The upper arm of a welding robot is bolted to its shoulder reducer by twelve M10 × 45 cap screws on a 112 mm circle, each tightened to 38 kN. Their heads, 16 mm across, would bear on cast aluminium, which creeps and yields under them. Design what goes between.

The machined seat is a flat recess 134 mm in diameter, centred on the joint. The casting under it is 22 mm thick, with 11 mm holes. Keep a circle of 76 mm in the middle free for a grease nipple and an earth terminal. Friction under this preload carries the joint's peak of 1960 N m, so the preload must not fade. The recess is closed and dry. 400 a year.

A bare head presses on 106 mm², which gives 38,000 / 106 = 360 MPa, far too much for cast aluminium. One ring under all twelve heads shares the load. With 132 mm outside, 92 inside and 11 mm holes it bears on about 5,900 mm², so 456 kN averages 77 MPa.

The ring has to take the 360 MPa itself. Mild steel, which yields at about 235 MPa, could dent and let the preload fade, so I choose wear plate of 450 HB. It comes hard from the mill and needs no heat treatment after laser cutting. Blackening is enough in a dry recess.

The ring is 5 mm thick, which spreads the load between the bolts and still leaves 45 − 22 − 5 = 18 mm of thread in the reducer. The outside clears the recess by 1 mm all round, and the bore stays well clear of the nipple and terminal. The joint then holds 456 kN × 0.15 × 56 mm = 3800 N m by friction.

The model, in FreeCAD:

```python
"""Shoulder clamp ring."""

import math

import FreeCAD as App
import Part
from FreeCAD import Vector

CLEARANCE = {3: 3.4, 4: 4.5, 5: 5.5, 6: 6.6, 8: 9, 10: 11, 16: 18}
SHOULDER_GEAR = dict(out_pcd=112, out_n=12, out_screw=10)
ARM_HUBS = [dict(gear=SHOULDER_GEAR, mouth=140)]
CARRIER_RING_T = 5


def polar(r, degrees):
    return r * math.cos(math.radians(degrees)), r * math.sin(math.radians(degrees))


def ring(pcd, n, start=0):
    return [polar(pcd / 2, start + 360 * k / n) for k in range(n)]


def output_bolts(gear):
    return ring(gear["out_pcd"], gear["out_n"])


def plate(blank, thickness, holes=()):
    """A flat blank on z = 0; holes are (x, y, d)."""
    return blank.cut([Part.makeCylinder(d / 2, thickness + 2, Vector(x, y, -1)) for x, y, d in holes])


def holes_at(points, d):
    return [(x, y, d) for x, y in points]


def carrier_ring(hub):
    gear, od = hub["gear"], hub["mouth"] - 8
    disc = Part.makeCylinder(od / 2, CARRIER_RING_T)
    return plate(disc, CARRIER_RING_T, [(0, 0, 2 * gear["out_pcd"] - od), *holes_at(output_bolts(gear), CLEARANCE[gear["out_screw"]])])


def make_shoulder_clamp_ring():
    """Twelve bolts of 38 kN hold 3800 N m by friction; the drive's peak is 1960."""
    return carrier_ring(ARM_HUBS[0])


result = make_shoulder_clamp_ring()
Part.show(result)
```
